- Links the lift joint and the knee of a walking robot's leg.
- At each joint a 21 mm servo horn lies against the same face of the link. The two axes are parallel and 85 mm apart.
- Each horn takes two 2 mm self-tapping screws on opposite sides of its centre, 14 mm apart. The screws are 9 mm long. The horn is 5 mm thick where they enter, with holes right through, and the servo's case lies 1.5 mm behind it.
- A centre screw with a 4.8 mm head is driven from the far face after the horn is on, and taken out again for repair.
- Load in walking: up to 0.40 N m in the plane of the link.
- Rare load, when a foot snags: 1.4 N m of bending out of that plane, at the lift joint.
- Left and right legs, 1,200 pieces a year, cheap, indoor use.

Both horns sit on one face, so a flat link is enough, and turning it over makes the other hand. It is laser cut from 4.5 mm acrylic, which leaves 4.5 mm of each 9 mm screw for the horn's 5 mm. The points stop 2 mm short of the servo's case, so a sheet that is some tenths of a millimetre thin does no harm. The 2.2 mm screw holes are drilled.

The link is 21 mm wide, so it backs the whole disc. A 7 mm hole at each axis lets the centre screw and its driver through. It also makes the weakest section: 14 mm of plate. There the snag load gives 1,400 / (14 x 4.5² / 6) = 30 MPa, under half of acrylic's short-term strength of about 70. The horn screws lie on the line between the axes and stay out of that section. The in-plane load is slight by comparison, since the plate stands on edge to it.

Between its round ends the link is bowed by 17 mm.

CAD program (build123d, mm):

```python
"""Thigh. A bowed link with a horn at each end."""

from build123d import *

SHEET = 4.5
HORN_PITCH = 14
HORN_SCREW_CLEAR = 2.2
DRIVER_HOLE = 7  # lets the centre screw through a plate
THIGH, THIGH_W, THIGH_BOW = 85, 21, 17
THIGH_HORN_HOLES = [Vector(end + way * HORN_PITCH / 2, 0) for end in (0, THIGH) for way in (-1, 1)]

with BuildPart() as link:
    with BuildSketch():
        with BuildLine(mode=Mode.PRIVATE):
            bow = ThreePointArc((0, 0), (THIGH / 2, -THIGH_BOW), (THIGH, 0))
        SlotArc(bow, THIGH_W)
        with Locations((0, 0), (THIGH, 0)):
            Circle(DRIVER_HOLE / 2, mode=Mode.SUBTRACT)
    extrude(amount=SHEET / 2, both=True)
    with Locations(*THIGH_HORN_HOLES):
        Hole(HORN_SCREW_CLEAR / 2)

result = link.part
```
